- Does two jobs: rivets a stack of three steel parts together, and stops the nose of a fuse carrier as it is swung shut.
- Datum: the rivet's axis, at the inner face of the stack. The stack is 6.7 mm thick, with 5.1 mm holes. The innermost part is a strip 12 mm high.
- The brass nose comes in square to the axis. Closed, its underside must rest about 7 mm from the axis, and its end almost touches the stack.
- Heads of the neighbouring rivets begin 7.1 mm to either side.
- Closing force: 150 N. The outer end can be reached for setting.
- Outdoors; 50,000 a year.

The nose has to stop 7 mm from the axis, so the inner head is a plain cylinder 14 mm across. That is also the most that fits between the neighbouring rivets. It is 7 mm long, which gives the nose a broad landing.

If the 150 N acts at the very end of the head, the head tips about the strip's edge, 6 mm from the axis. The shank then pulls with 150 x 7 / 6 = 175 N, or 9 MPa in 5 mm of copper.

Copper is soft enough for the tail to be upset into an 8.8 mm dome on the assembled stack. The big head holds as much metal as 55 mm of 5 mm wire, far too much to upset. The blank therefore starts as thicker wire, and the shank is extruded down before the head is formed.

The part in CadQuery (millimetres):

```python
"""Band rivet. The origin is on its axis at the outer face of the stack, 6.7 mm from the brief's datum; the inner head points to -z."""

import math

import cadquery as cq

BRACKET_T = 3
FORK_T = 2.5
BAND_T = 1.2
RIVET_D = 5
RIVET_HEAD = (8.8, 3)
ANVIL_D, ANVIL_L = 14, 7  # the middle rivet's inner head, which stops the nose
FORK_GRIP = FORK_T + BRACKET_T + BAND_T


def dome(d, height):
    r = (d * d / 4 + height * height) / (2 * height)
    a = math.asin(d / 2 / r) / 2
    return (
        cq.Workplane("XZ")
        .lineTo(d / 2, 0)
        .threePointArc((r * math.sin(a), height - r + r * math.cos(a)), (0, height))
        .close()
        .revolve(360, (0, 0), (0, 1))
    )


shank = cq.Workplane("XY").circle(RIVET_D / 2).extrude(-FORK_GRIP)
anvil = cq.Workplane("XY", origin=(0, 0, -FORK_GRIP)).circle(ANVIL_D / 2).extrude(-ANVIL_L)

result = dome(*RIVET_HEAD).union(shank).union(anvil)
```
